- Holds a hollow drive shaft in a robot's wrist, and keeps gear oil on one side.
- Datum: mounting face in the aluminium wrist housing, distances toward the gear.
- Housing: 56 mm bore, 58 mm deep; four M4 threads on a 66 mm circle at 45°. An 80 mm recess surrounds the face. Liquid gasket closes the joint.
- Rear bearing 30 × 42 × 7 at 44–51 mm, pressed onto the shaft.
- Lip seal 28 × 35 × 4 at 69–73 mm.
- Front bearing 25 × 37 × 7 at 79–86 mm; the shaft slides into it and is bonded there with retaining compound. The gear's hub bears on its inner ring.
- Shaft and rear bearing enter from behind.
- 2,750 rpm. Tooth force about 140 N, 27 mm beyond the front bearing.
- 300 a year.

Both bearings must run true to each other, so one turned sleeve carries them, with both seats ground in one holding. C45 expands like the bearing rings, which the aluminium housing round it does not.

The shaft grips the rear ring and slides into the front one before the compound sets, so the fits here are reversed. The front seat is 36.99 mm, a light press against a shoulder. The rear seat is 42.02 mm, so that ring slides in with the shaft. Behind it the bore opens to 44 mm to let the ring pass. Between the two, a 35 mm bore takes the seal.

Where a seat runs square into its shoulder, a grinding wheel leaves a radius, and the rings' corners clear only 0.3 mm, so a ring might not seat. Each seat therefore has a relief groove at its shoulder, 2 mm wide and 0.2 mm deep, in which the wheel runs out. The rear ring still lies on 5 mm of its seat, and the front one on 4.5 mm.

The front bearing carries about 140 × (1 + 27/35) = 250 N, and the nose leaves 5.5 mm of wall round it, 5.3 mm at the groove. A 55.96 mm body centres in the housing, and a 76 mm flange, 8 mm thick, takes the four M4 screws.

CAD program (FreeCAD, mm):

```python
"""Cartridge. z runs toward the gear from the flange's rear face, which lies 8 mm behind the mounting face."""

import math
import FreeCAD as App
import Part
from FreeCAD import Vector

LEAD = 0.5  # lead-in chamfer, and the break of a cut edge that a hand meets
SLIP = 0.04  # comes off a pilot or a sliding shaft
TIGHT = 0.01  # the interference of a bearing ring
EASE = 0.02  # the play of a bearing ring that slides into place
RELIEF = (2, 0.2)  # width and depth of the groove at a ground seat's shoulder, in which the wheel runs out
CLEARANCE = {3: 3.4, 4: 4.5, 5: 5.5, 6: 6.6, 8: 9, 10: 11, 12: 13.5, 16: 17.5, 20: 22}


def polar(radius, angle):
    return radius * math.cos(math.radians(angle)), radius * math.sin(math.radians(angle))


def circle_of(pcd, count, start=0):
    return [polar(pcd / 2, start + 360 * k / count) for k in range(count)]


def housing(bearing):
    return round(bearing[1] - TIGHT, 2)


def sliding_housing(bearing):
    return round(bearing[1] + EASE, 2)


# bore, outside, width
B6805 = (25, 37, 7)
B6806 = (30, 42, 7)
QUILL_SEAL = (28, 35, 4)
CARTRIDGE_D, CARTRIDGE_FLANGE = 56, 76
CARTRIDGE_BOLTS = (circle_of(66, 4, 45), 4, 8)  # spots, size, grip

# (diameter, up to z) of each step outside, and of each step of its bore
OUTSIDE = [(CARTRIDGE_FLANGE, 8), (CARTRIDGE_D - SLIP, 62), (48, 94)]
INSIDE = [(B6806[1] + 2, 48), (sliding_housing(B6806), 59), (QUILL_SEAL[1], 87), (housing(B6805), 94)]


def revolved(outline):
    """Revolves an outline of (radius, height) about z."""
    points = [Vector(r, 0, z) for r, z in outline]
    face = Part.Face(Part.makePolygon(points + points[:1]))
    return face.revolve(Vector(0, 0, 0), Vector(0, 0, 1), 360)


def contour(steps, side):
    """(radius, z) along the outside (side 1) or the bore (side -1) of a round piece, with its edges chamfered."""
    points, start = [], 0
    for k, (diameter, end) in enumerate(steps):
        r = diameter / 2
        before = steps[k - 1][0] / 2 if k else r - side * 9
        after = steps[k + 1][0] / 2 if k + 1 < len(steps) else r - side * 9
        first, last = (min(LEAD, side * (r - other) / 3) for other in (before, after))
        points += [(r - side * first, start), (r, start + first)] if first > 0.3 else [(r, start)]
        points += [(r, end - last), (r - side * last, end)] if last > 0.3 else [(r, end)]
        start = end
    return points


part = revolved(contour(OUTSIDE, 1) + contour(INSIDE, -1)[::-1])

for diameter, start in ((sliding_housing(B6806), INSIDE[1][1] - RELIEF[0]), (housing(B6805), INSIDE[2][1])):
    part = part.cut(Part.makeCylinder(diameter / 2 + RELIEF[1], RELIEF[0], Vector(0, 0, start)))

spots, size, grip = CARTRIDGE_BOLTS
for x, y in spots:
    part = part.cut(Part.makeCylinder(CLEARANCE[size] / 2, grip, Vector(x, y, 0)))

result = part.removeSplitter()
Part.show(result)
```
